Each toy quadcopter comes with two battery packs, so we need 400,000 lids a year for their trays. Heights are from the pack's underside, lengths from its socket end.

The tray's rim is 30 x 74 mm with 1.5 mm corners, at height 9.8. Six hooks, 4 mm wide, stand inside it at 13, 33 and 53 mm along both sides. Their outer faces are 13 mm from the middle line, and each has a barb that sticks out 0.55 mm with its underside at height 11.3; they spring inward. The cell's top is at 12.8. A charger board, 25 mm wide and centred at 68 mm, has its top at 6.7 and must be kept from lifting; its lamp, 8.5 mm left of the middle, should be visible. The closed pack slides into a tunnel with its roof at 14.8. It should close by a push and survive being dropped.

Since the tray already brings six sprung hooks, the lid only has to offer them ledges, and closing takes one push. It is moulded in ABS, 4.7 mm tall, which puts its top at 14.5 and leaves 0.3 mm under the tunnel's roof. The roof is 1 mm thick, so the cell has 0.7 mm above it.

Each ledge is 7 mm long, wider than the hook, and reaches to 13.1 mm from the middle line, so the barb overlaps it by 0.45 mm. Its catching face is at 11.25, 0.05 under the barb. A narrow slot through the roof above each ledge lets the mould form that face with a straight pull, without slides.

Two posts, 1.2 x 3.4 mm, hang down to 6.75 and stop the charger 0.05 mm after it starts to lift. They stand near the board's side edges. A straight hole, 1.5 mm across, shows the lamp.

The model, in build123d:

```python
"""Pack lid."""

import math
from build123d import *

WALL = 1.1
DRAFT = 1
STATOR_Z = 3.4
MOUNT_R = 6
MOUNT_M = 1.6
BASE_H = 1.8
TUBE_D = 5.2
TUBE_H = 7
BEARING_D, BEARING_H, BEARING_ZS = 4, 2, (0.8, 5)
PACK_L, PACK_W, PACK_H, PACK_SEAM, PACK_WALL = 74, 30, 14.5, 9.8, 1
SNAP_YS = (13, 33, 53)
SNAP_W = 4
SNAP_GAP = 1
SNAP_Z = 11.3
SNAP_TAPER = 3.5
CHARGER = (25, 8.5, 0.8)
CHARGER_Y = 68
CHARGER_Z = 5.9
CHARGER_LAMP = -8.5


def tan(degrees):
    return math.tan(math.radians(degrees))


def polar(radius, degrees):
    return Vector(radius * math.cos(math.radians(degrees)), radius * math.sin(math.radians(degrees)))


def belt(circles):
    """An outline stretched anticlockwise round circles (x, y, radius); a negative radius is a hollow."""
    return lambda grow: [(Vector(x, y), r + grow) for x, y, r in circles]


def rounded(corners):
    """An outline through corners (x, y, radius)."""
    if sum(a[0] * b[1] - b[0] * a[1] for a, b in zip(corners, corners[1:] + corners[:1])) < 0:
        corners = corners[::-1]
    points = [Vector(x, y) for x, y, _ in corners]

    def circles(grow):
        out = []
        for k, (point, corner) in enumerate(zip(points, corners)):
            a, b = (point - points[k - 1]).normalized(), (points[(k + 1) % len(points)] - point).normalized()
            mitre, way = Vector(a.Y + b.Y, -a.X - b.X) / (1 + a.dot(b)), math.copysign(1, a.cross(b).Z)
            radius = way * max(corner[2] + way * grow, 0.2) if corner[2] else 0
            out.append((point + mitre * (grow - radius), radius))
        return out

    return circles


def oblong(x0, x1, y0, y1, radius=0):
    return rounded([(x0, y0, radius), (x1, y0, radius), (x1, y1, radius), (x0, y1, radius)])


def centred(width, length, radius=0):
    return oblong(-width / 2, width / 2, -length / 2, length / 2, radius)


def normals(circles):
    """The outward direction, in degrees, of the tangent that leaves each circle."""
    pairs = zip(circles, circles[1:] + circles[:1])
    return [math.degrees(math.atan2((b - a).Y, (b - a).X) - math.acos((r - s) / (b - a).length)) for (a, r), (b, s) in pairs]


def section(outline, z, grow=0):
    """The outline as a face at height z, grown all round."""
    circles, edges, up = outline(grow), [], Vector(0, 0, z)
    ways = normals(circles)
    for k, (centre, radius) in enumerate(circles):
        come, go, (following, its_radius) = ways[k - 1], ways[k], circles[(k + 1) % len(circles)]
        if radius:
            turn = (go - come) % 360 if radius > 0 else -((come - go) % 360)
            edges.append(Edge.make_three_point_arc(*[centre + polar(radius, come + turn * f) + up for f in (0, 0.5, 1)]))
        edges.append(Edge.make_line(centre + polar(radius, go) + up, following + polar(its_radius, go) + up))
    return Face(Wire(edges))


class Tapered(BasePartObject):
    """A ruled loft of one outline through levels (z, grow)."""

    def __init__(self, outline, *levels, mode=Mode.ADD):
        super().__init__(Solid.make_loft([section(outline, z, grow).outer_wire() for z, grow in sorted(levels)], ruled=True), mode=mode)


class Drafted(Tapered):
    """An outline drawn out from z0 to z1, narrowing by the draft."""

    def __init__(self, outline, z0, z1, draft=DRAFT, grow=0, mode=Mode.ADD):
        super().__init__(outline, (z0, grow), (z1, grow - abs(z1 - z0) * tan(draft)), mode=mode)


class Pin(BasePartObject):
    """A round boss or core pin, d across at z0, narrowing by the draft toward z1."""

    def __init__(self, d, z0, z1, draft=DRAFT, mode=Mode.ADD):
        base, height = Plane((0, 0, z0), x_dir=(1, 0, 0), z_dir=(0, 0, z1 - z0)), abs(z1 - z0)
        super().__init__(Solid.make_cone(d / 2, d / 2 - height * tan(draft), height, base) if draft else Solid.make_cylinder(d / 2, height, base), mode=mode)


def pair(x, y):
    return [(x, y), (-x, y)]


CUT, KEEP = Mode.SUBTRACT, Mode.INTERSECT
PACK = oblong(-PACK_W / 2, PACK_W / 2, 0, PACK_L, 1.5)


def snap_places():
    """On the inside of the pack's wall, with x pointing outward."""
    return [Pos(side * (PACK_W / 2 - PACK_WALL), y) * Rot(0, 0, 90 - 90 * side) for side in (1, -1) for y in SNAP_YS]


def snap_slots(way):
    """Through the lid's top (1) or the tray's floor (-1), to the catching faces."""
    z0, z1, half = (SNAP_Z - 0.05, PACK_H + 1, SNAP_W / 2 + 0.2) if way > 0 else (SNAP_Z, -1, SNAP_W / 2 + 0.01)
    with BuildPart() as slot:
        Drafted(oblong(-SNAP_GAP, 1, -half, half), z0, z1, -SNAP_TAPER)
        Drafted(oblong(-2 * SNAP_GAP if way > 0 else -SNAP_GAP, -0.2, -SNAP_W, SNAP_W), z0, z1, -0.5, mode=KEEP)
    return [place * slot.part for place in snap_places()]


def make_motor_base():
    lobes = [circle for way in (90, 210, 330) for circle in ((*tuple(polar(MOUNT_R, way))[:2], 1.6), (*tuple(polar(9.4, way + 60))[:2], -6))]
    with BuildPart() as base:
        extrude(section(belt(lobes), 0), amount=BASE_H, dir=(0, 0, 1))
        Pin(TUBE_D, 0, TUBE_H, 0)
        Pin(TUBE_D + 1, 0, STATOR_Z, 0)
        Pin(BEARING_D - 0.8, 0, TUBE_H, 0, mode=CUT)
        Pin(BEARING_D, 0, BEARING_ZS[0] + BEARING_H, 0, mode=CUT)
        Pin(BEARING_D, BEARING_ZS[1], TUBE_H, 0, mode=CUT)
        with PolarLocations(MOUNT_R, 3, 90):
            Pin(MOUNT_M, 0, BASE_H, 0, mode=CUT)
    return base.part


base = make_motor_base()

with BuildPart() as lid:
    Tapered(PACK, (PACK_SEAM, 0), (PACK_H - 0.5, -0.06), (PACK_H, -0.5))
    Drafted(PACK, PACK_SEAM, PACK_H - PACK_WALL, 0.6, grow=-WALL, mode=CUT)
    with Locations(*snap_places()):  # ledges for the tray's hooks
        Drafted(oblong(0.1 - SNAP_GAP, 0.3, -SNAP_W / 2 - 1.5, SNAP_W / 2 + 1.5), PACK_H - 0.8, PACK_SEAM, 0.5)
    add(snap_slots(1), mode=CUT)
    with Locations(*pair(CHARGER[0] / 2 - 1.1, CHARGER_Y - 1)):  # posts that hold the charger down
        Drafted(centred(1.2, 3.4), PACK_H - 0.8, CHARGER_Z + CHARGER[2] + 0.05, 0.6)
    with Locations((CHARGER_LAMP, CHARGER_Y)):  # the charging lamp shows here
        Pin(1.5, PACK_SEAM, PACK_H + 1, 0, mode=CUT)

result = lid.part
```
